- Encloses the carriage of a measuring machine, which moves at 300 mm/s within reach of people. 300 a year.
- Datum: the vertical axis of the ram for x (right) and y (back); heights z from the carriage's lower face.
- Four rubber mounts with M4 threads hang at x = ±63, y = ±26, and end at z = -15 to -16.
- The ram, 80 × 70, moves up and down through the floor. It is already in place when the cover goes on from the front.
- A tower, half-round with radius 115 about the axis, rises through the top. Behind it, from y = 121, a rear hood fills the top's opening from x = -114 to 152.
- The motor and brake reach x = 211, and tubes reach x = -114.
- Behind, a beam's face slopes up and back at 45° from y = 68, z = 93. A belt cover stands 44 high on it, from 58 to 197 up the slope. From the same front edge the beam's underside falls back at 20° to y = 124, and its face then drops straight. Below z = 53 the bridge's legs reach forward to y = 120. Nothing may rub.
- Load: a hand pushing, about 100 N.

The cover is rounded in two directions and has openings for ram, tower and beam. Bent sheet would need seams, so it is moulded in ABS with a wall of 4. It is 348 wide at the rear, from -126 to 222, and reaches further right because the motor sits there.

The rear is open, and so is the floor's slot for the ram, so the cover pushes on from the front. The slot leaves 4 beside and in front of the ram. The rear edge stays at least 4 off the beam and 2 off the legs.

Those 2 are too few while the cover hangs on rubber. The four mounts, 10 thick and 15 long, together yield 1 for every 17 N or so sideways, so a hand that pushes low on the front with 100 N makes the cover rub on a leg. Steel standoffs M4 × 15 must take the place of the rubber mounts.

The mould shapes the details:
- The cheeks have 1° of draft and edges of R7.
- Notch edges for ram and beam lean at least 4°, so the two halves shut on them.
- The tower's opening can't lean without a visible gap. It keeps 0.5 round the tower's front, and a slide from above forms it.
- Where that opening runs out on the round nose, a land 0.8 wide replaces a feather edge.

Four countersunk holes in the floor are drilled afterwards.

CAD program (build123d, mm):

```python
"""Carriage cover. x runs from the ram's axis; y and z run from the beam's nose, its front edge, which lies 68 behind that axis and 93 above the carriage's lower face."""

import math
from collections import namedtuple
from build123d import *

WALL_OUT = 28
DRAFT, SHUT_OFF = 1, 4  # the edges of notches in mouldings lean so far, for the mould's halves to shut on
SLOPE = 45
RAM_V = -68
RAM_W = 80
RAM_D = 70
BOX_LOW = -93
COVER_LEFT, COVER_RIGHT, COVER_WALL, COVER_EDGE, COVER_TOP = -124, 220, 4, 7, 198
COVER_PROFILE = [(260, COVER_TOP + 2), (-51, COVER_TOP - 2, 12), (-190, 35, 175), (-190, -110.4, 80), (260, -117.9)]
COVER_LAND = 0.8  # where the nose runs out against the tower
TOWER_R = 115
TOWER_BACK = 52
HUMP_TO = 152
X, Y, Z = Vector(1, 0, 0), Vector(0, 1, 0), Vector(0, 0, 1)
DOWN = (Align.CENTER, Align.CENTER, Align.MAX)
CLEARANCE = {3: 3.4, 4: 4.5, 5: 5.5, 6: 6.6, 8: 9}
Holes = namedtuple("Holes", "places d depth pitch pilot sink reamed", defaults=[False])


def sin(degrees):
    return math.sin(math.radians(degrees))


def cos(degrees):
    return math.cos(math.radians(degrees))


def tan(degrees):
    return math.tan(math.radians(degrees))


def spot(point, normal=Z, along=None):
    """A place whose z points along the normal."""
    return Plane(origin=Vector(point), x_dir=along, z_dir=Vector(normal)).location


def lifted(places, by):
    return [place * Pos(0, 0, by) for place in places]


def sunk(places, thread, depth):
    """Countersunk for ISO 10642."""
    return Holes(places, CLEARANCE[thread], depth, 0, 0, 2.24 * thread)


def drill(*groups):
    """Cuts groups of holes from the part that is being built."""
    for holes in groups:
        with Locations(*lifted(holes.places, 0.5)):
            Cylinder(holes.d / 2, holes.depth + 0.5, align=DOWN, mode=Mode.SUBTRACT)
            if holes.pilot:
                Cylinder((holes.d - holes.pitch) / 2, holes.pilot + 0.5, align=DOWN, mode=Mode.SUBTRACT)
            if holes.sink:
                Cone(holes.d / 4, holes.sink / 2 + 0.5, holes.sink / 2 + 0.5 - holes.d / 4, align=DOWN, mode=Mode.SUBTRACT)


def turn_at(before, corner, after):
    """Degrees by which a path turns to the left at a corner."""
    one = math.atan2(corner[1] - before[1], corner[0] - before[0])
    two = math.atan2(after[1] - corner[1], after[0] - corner[0])
    return (math.degrees(two - one) + 180) % 360 - 180


def path_edges(corners, closed=True):
    """Lines and tangent arcs through corners (x, y) or (x, y, radius)."""
    points, stops, edges = [Vector(c[0], c[1]) for c in corners], [], []
    for k, corner in enumerate(corners):
        if len(corner) < 3 or not corner[2]:
            stops.append((points[k], points[k]))
            continue
        before, after = (k - 1) % len(corners), (k + 1) % len(corners)
        reach = corner[2] * tan(abs(turn_at(corners[before], corner, corners[after])) / 2)
        stops.append(tuple(points[k] + (points[j] - points[k]).normalized() * reach for j in (before, after)))
    for k, (start, end) in enumerate(stops):
        if start != end:
            edges.append(Edge.make_tangent_arc(start, points[k] - start, end))
        if (closed or k + 1 < len(stops)) and (stops[(k + 1) % len(stops)][0] - end).length > 1e-6:
            edges.append(Edge.make_line(end, stops[(k + 1) % len(stops)][0]))
    return edges


def outline(corners):
    face = Face(Wire(path_edges(corners)))
    return face if face.normal_at().Z > 0 else -face


def shifted(corners, by, closed=True):
    """The path that runs beside another, to its left."""
    beside = []
    for k, corner in enumerate(corners):
        first, last = not closed and k == 0, not closed and k == len(corners) - 1
        before, after = corners[k - 1], corners[(k + 1) % len(corners)]
        start, end = (corner, after) if first else (before, corner)
        turn = 0 if first or last else turn_at(before, corner, after)
        heading = math.degrees(math.atan2(end[1] - start[1], end[0] - start[0])) + turn / 2
        radius = max(corner[2] - math.copysign(1, turn) * by, 0.5) if len(corner) > 2 and corner[2] else 0
        beside.append((corner[0] - by * sin(heading) / cos(turn / 2), corner[1] + by * cos(heading) / cos(turn / 2), radius))
    return beside


def inset(corners, by):
    area = sum(a[0] * b[1] - a[1] * b[0] for a, b in zip(corners, corners[1:] + corners[:1]))
    return shifted(corners, math.copysign(1, area) * by)


def prism(corners, plane, length, taper=0, mode=Mode.ADD):
    """Extrudes an outline from a plane."""
    face = plane * (outline(corners) if isinstance(corners, list) else corners)
    return extrude(face, length, dir=plane.z_dir, taper=taper, mode=mode)


def slope(along, above=0):
    """A point of the beam's section: so far up the front slope from the nose, and above it."""
    return along * cos(SLOPE) - above * sin(SLOPE), along * sin(SLOPE) + above * cos(SLOPE)


ACROSS_Y = Plane.XZ  # sketches in (x, z), extruded toward the front
BOX_U = RAM_W / 2 + WALL_OUT
COVER_MOUNTS = [spot((side * (BOX_U - 5), RAM_V + v, BOX_LOW), -Z) for side in (-1, 1) for v in (-26, 26)]


def barrel(profile, left, right, widest, draw, edge, wall):
    """A cover's body: a profile across the beam between two drafted cheeks, which stand at left and right at the point widest and close in along draw."""
    with BuildPart() as body:
        prism(inset(profile, wall), Plane.YZ.offset(left - 10), right - left + 20)
        for side, u in ((-1, left), (1, right)):
            normal = X * side * cos(DRAFT) + draw * sin(DRAFT)
            split(bisect_by=Plane(Vector(u, *widest) - normal * wall, z_dir=normal), keep=Keep.BOTTOM)
        cheeks = body.faces().sort_by(Axis.X)
        fillet([e for face in (cheeks[0], cheeks[-1]) for e in face.edges().sort_by(Axis((0, 0, 0), draw))[1:]], edge - wall)
    return body.part


def carriage_cover_skin(wall=0):
    return barrel(COVER_PROFILE, COVER_LEFT, COVER_RIGHT, (60, 0), -Y, COVER_EDGE, wall)


COVER_BACK = 196
TRIM_CREST = slope(186, 45)
TRIM_RUN = (TRIM_CREST[1] - TRIM_CREST[0] - 4 / sin(SLOPE)) / (1 - tan(SHUT_OFF))  # from there back to 4 above the beam's slope
COVER_TRIM = [(50, -200), (50, -24), (-4, -4), (-4, 2), slope(53, 4), slope(53, 22), slope(84, 46), slope(125, 49), TRIM_CREST, (TRIM_CREST[0] + TRIM_RUN, TRIM_CREST[1] + TRIM_RUN * tan(SHUT_OFF)),
              (COVER_BACK - 7, COVER_BACK - 1.3), (COVER_BACK - 7, 280), (300, 280), (300, -200)]
COVER_FALL = (COVER_PROFILE[4][1] - COVER_PROFILE[3][1]) / (COVER_PROFILE[4][0] - COVER_PROFILE[3][0])
COVER_SCREWS = [spot((u, v, COVER_PROFILE[3][1] + COVER_FALL * (v - COVER_PROFILE[3][0])), -Z) for u, v, _ in (place.position for place in COVER_MOUNTS)]


def cover_notches():
    """The cheeks stand clear of the beam and the hood, and the floor has a slot for the ram."""
    half, front = RAM_W / 2 + 4, RAM_V - RAM_D / 2 - 4
    mouth = half + (60 - front) * tan(SHUT_OFF)
    with BuildPart() as notches:
        prism(COVER_TRIM, Plane.YZ.offset(COVER_LEFT - 80), COVER_RIGHT - COVER_LEFT + 160)
        prism([(-mouth, 60), (-half, front, 5), (half, front, 5), (mouth, 60)], Plane.XY.offset(COVER_TRIM[0][1]), 110)
    return notches.part


def cover_land(opening):
    """Seen from the front: what lies above the line on the round nose that runs a land's width outside the tower's opening."""
    front, knee, radius = COVER_PROFILE[2]
    middle = knee - radius * tan(abs(turn_at(*COVER_PROFILE[1:4])) / 2)
    rim = outline(inset(opening, -COVER_LAND))
    line = []
    for u in range(-70, 71, 10):
        v = rim.intersect(Edge.make_line((u, front), (u, RAM_V))).vertices().sort_by(Axis.Y)[0].Y
        line.append((u, middle + math.sqrt(radius ** 2 - (front + radius - v) ** 2)))
    run_out = [(line[-1][0] + 10, line[-1][1] + 16), (0, COVER_TOP), (line[0][0] - 10, line[0][1] + 16)]
    with BuildSketch() as land:
        with BuildLine():
            Spline(line)
            Polyline(line[-1], *run_out, line[0])
        make_face()
    return land.sketch


drilled = True

gap = TOWER_R + 0.5
with BuildPart() as cover:
    add(carriage_cover_skin())
    add(carriage_cover_skin(COVER_WALL), mode=Mode.SUBTRACT)
    add(cover_notches(), mode=Mode.SUBTRACT)
    tower = [(-gap - 3, 300), (-gap, RAM_V - gap, gap - 1), (gap, RAM_V - gap, gap - 1), (gap + 2, TOWER_BACK), (HUMP_TO + 1, TOWER_BACK), (HUMP_TO + 4, 300)]
    prism(tower, Plane.XY.offset(-12), 230, mode=Mode.SUBTRACT)
    prism(cover_land(tower), ACROSS_Y.offset(-RAM_V), TOWER_R + 10, mode=Mode.SUBTRACT)
    if drilled:
        drill(sunk(COVER_SCREWS, 4, COVER_WALL + 0.5))

result = cover.part
```
